Four of these hold a jug gripper's deck 120 mm below its head plate, so that the cable and air hose can bend out between them. They stand at x and y ±64 mm from the tool's axis. The head plate is 15 mm thick and the deck 10 mm; both have 11 mm holes on those spots, with room for a socket screw's head on the far side.

About 115 kg hangs below. In the worst stop the jugs also push sideways with 1,750 N, 370 mm below the deck's top. The gripper counts against the robot's payload, so grams matter. It works indoors, near oil. We need 1,200 a year.

Stretched or squeezed by the tipping load and bent a little by the side force, each pillar can be a plain round bar. 6061 keeps it light, and turning gives all four the same length, which keeps the deck parallel to the head.

About the pillars' mid-height the side force tips with 1,750 × 0.43 = 750 N m. Along a diagonal, the worst direction, two pillars 182 mm apart take that with 4.1 kN each; the hanging weight adds 0.3 kN. In bending, 440 N on half the length, 60 mm, gives 11 MPa in a 29 mm bar.

So strength doesn't set the diameter; the threads do. Each end is tapped M10, 24 mm deep, and 29 mm leaves 9.5 mm of metal round the thread and a broad face against each plate. It also cleans up from 30 mm bar. The middle stays solid, as the two holes don't meet.

The model, in FreeCAD:

```python
"""Gripper pillar."""

import math
import FreeCAD as App
import Part
from FreeCAD import Vector

UP, DOWN = Vector(0, 0, 1), Vector(0, 0, -1)
PITCH = {10: 1.5}
LEAD_IN = 0.6  # chamfer on bores, spigots and shaft ends

PILLAR_D = 29
PILLAR_L = 120


def pilot_hole(d, depth):
    """Diameter and depth of the drill that goes before a tap."""
    return d - PITCH[d], depth + 3 * PITCH[d]


def tapped_hole(at, out, d, depth):
    """The metal that a tapped hole takes away; out points away from the metal."""
    into = out * -1
    drill_d, drill_depth = pilot_hole(d, depth)
    point = drill_d / 2 * math.tan(math.radians(90 - 140 / 2))
    thread = Part.makeCylinder(d / 2, depth, at, into)
    drill = Part.makeCylinder(drill_d / 2, drill_depth - depth, at + into * depth, into)
    tip = Part.makeCone(drill_d / 2, 0, point, at + into * drill_depth, into)
    return thread.fuse([drill, tip]).removeSplitter()


def make_gripper_pillar():
    pillar = Part.makeCylinder(PILLAR_D / 2, PILLAR_L)
    rims = [e for e in pillar.Edges if isinstance(e.Curve, Part.Circle)]
    pillar = pillar.makeChamfer(LEAD_IN, rims)
    top = tapped_hole(UP * PILLAR_L, UP, 10, 24)
    bottom = tapped_hole(Vector(), DOWN, 10, 24)
    return pillar.cut([top, bottom])


result = make_gripper_pillar()
Part.show(result)
```
